- Purpose: lead stray magnetic flux from a motor and its brake round an encoder's circuit board and turn-counting magnet.
- Datum: the board's rear face, on the motor's axis, z rearward. The motor is on the other side.
- Board: 65 mm in diameter, 1.6 thick.
- Glass disc and magnet turn ahead of the board, down to z −5.6.
- Three standoffs end at z 6, with M2.5 threads on a 57 mm circle at 0, 120 and 240 degrees. Screw heads are 2.1 high.
- A socket on the board, 12 wide and 4.2 high, stands 21 mm above the axis and faces upward. Its plug goes in last, from outside this part.
- Room: 68 mm across, and back to z 10.2, screw heads included.
- Dry, about 95 °C; carries only itself.
- 30,000 are needed a year.

Flux prefers a steel path, so the part is a cup of DC01 over the board. Aluminium would be lighter but would not lead a steady field. A cup is drawn in one stroke from 0.5 mm sheet, then trimmed, pierced and zinc plated.

It is 67 mm outside, which leaves 0.5 round the board and 0.5 to the room's edge. Its flat top lies on the standoffs, and with the screw heads ends at z 8.6. The skirt runs forward to z −7.5, past the disc and the magnet. The top edge has an inside radius of 1.5 mm for drawing.

The plug needs a window of 14 × 6 mm in the skirt, from z −1.6 to 4.4. A strip of 1.6 mm stays between it and the top's inner face, so the window stays clear of the drawn edge. Three holes of 2.9 mm take the screws. How far the cup weakens the field is to be tested.

The part in CadQuery (millimetres):

```python
"""Encoder shield. Keeps the motor's and the brake's fields off the encoder.

Here z = 0 is the inner face of the top, which lies on the standoffs, 6 behind the board's rear face; z runs rearward and y up.
"""

import math
import cadquery as cq

POST_CIRCLE = 57
SHIELD_D = 67
SHIELD_T = 0.5
SHIELD_H = 14
SHIELD_R = 1.5
SHIELD_GATE = (14, 6, 1.6)  # width, height, and what is left of the skirt above it
SHIELD_HOLE = 2.9


def polar(radius, degrees):
    return radius * math.cos(math.radians(degrees)), radius * math.sin(math.radians(degrees))


POST_SPOTS = [polar(POST_CIRCLE / 2, 120 * k) for k in range(3)]


def shield_cup(inset, deep):
    """The shield's outside, or with an inset its inside; the cup hangs from z = 0 toward the front."""
    return (
        cq.Workplane("XY", origin=(0, 0, SHIELD_T - inset))
        .circle(SHIELD_D / 2 - inset)
        .extrude(-(deep - inset))
        .faces(">Z")
        .edges()
        .fillet(SHIELD_R + SHIELD_T - inset)
    )


holes = cq.Workplane("XY").pushPoints(POST_SPOTS).circle(SHIELD_HOLE / 2).extrude(SHIELD_T)

gate = (
    cq.Workplane("XZ", origin=(0, 0, -SHIELD_GATE[2] - SHIELD_GATE[1] / 2))
    .rect(*SHIELD_GATE[:2])
    .extrude(-SHIELD_D)
    .edges("|Y")
    .fillet(1.5)  # for the plug
)

result = (
    shield_cup(0, SHIELD_H)
    .cut(shield_cup(SHIELD_T, SHIELD_H))
    .cut(holes)
    .cut(gate)
)
```
